At the bottom of a ball hopper, a stirrer with three soft arms turns above a narrow trough. A 40 mm ball lying in the trough beside the stirrer's shaft would be pinched under the arms. This piece keeps balls out of that place.

Positions are (forward, left) from the stirrer's axis, in mm.

- It stands on two hexagon posts, 5.5 across flats with M3 threads, at (-1, ±17).
- The stirrer's shaft is a hexagon 10 across flats and turns through this level.
- The trough here is about 53 wide, with its rear wall 10 behind the axis.
- The outlet, a 45 mm hole, is centred 42 ahead and must stay open.
- The stirrer's hub turns 8.7 above the posts' tops.
- Load: up to 20 N from a ball jammed by an arm as the stirrer stalls.
- It is fitted from above. 2,000 a year.

A flat lid on the two posts is enough, laser-cut from 3 mm acrylic. The sheet and low screw heads fit easily into the 8.7 mm under the hub.

It is 47 mm wide in a trough of 53, so the gaps beside it are about 3 mm, far too small for a ball. In front it reaches 19 mm ahead of the axis. The outlet begins at 42 - 22.5 = 19.5, so the lid covers the trough up to the hole and no further.

The shaft measures 11.5 mm over its corners and gets an opening 13 wide. The rear edge lies only 7.5 behind the axis, so a closed hole would leave a strip 1 mm wide there. I open it to the rear as a U instead. The post holes are 3.4 mm, with some play for the posts' positions, and the outer corners are rounded to 4 mm to suit the trough.

The part in CadQuery (millimetres):

```python
"""Deck. Roofs the trough round the stirrer, where a ball would lie under the arms and be pinched. x points forward and y left; the stirrer's axis is at x = 59, y = 0, and the posts' tops are at z = 0."""

import cadquery as cq

SHEET = 3  # extruded acrylic to ISO 7823-2: 2.85 to 3.15
M3_WIDE = 3.4
STIR_X = 59
SEAT_STUDS = [(58, -17), (58, 17)]
STEM_HOLE = 13
DECK_X0 = 51.5
DECK_X1 = 78
DECK_HALF = 23.5

deck = (
    cq.Workplane("XY", origin=(DECK_X0, 0, 0))
    .box(DECK_X1 - DECK_X0, 2 * DECK_HALF, SHEET, centered=(False, True, False))
    .edges("|Z")
    .fillet(4)
    .faces(">Z")
    .workplane(origin=(0, 0, 0))
    .pushPoints([(STIR_X - STEM_HOLE / 2, 0)])
    .slot2D(2 * STEM_HOLE, STEM_HOLE)
    .cutThruAll()
    .pushPoints(SEAT_STUDS)
    .hole(M3_WIDE)
)

result = deck
```
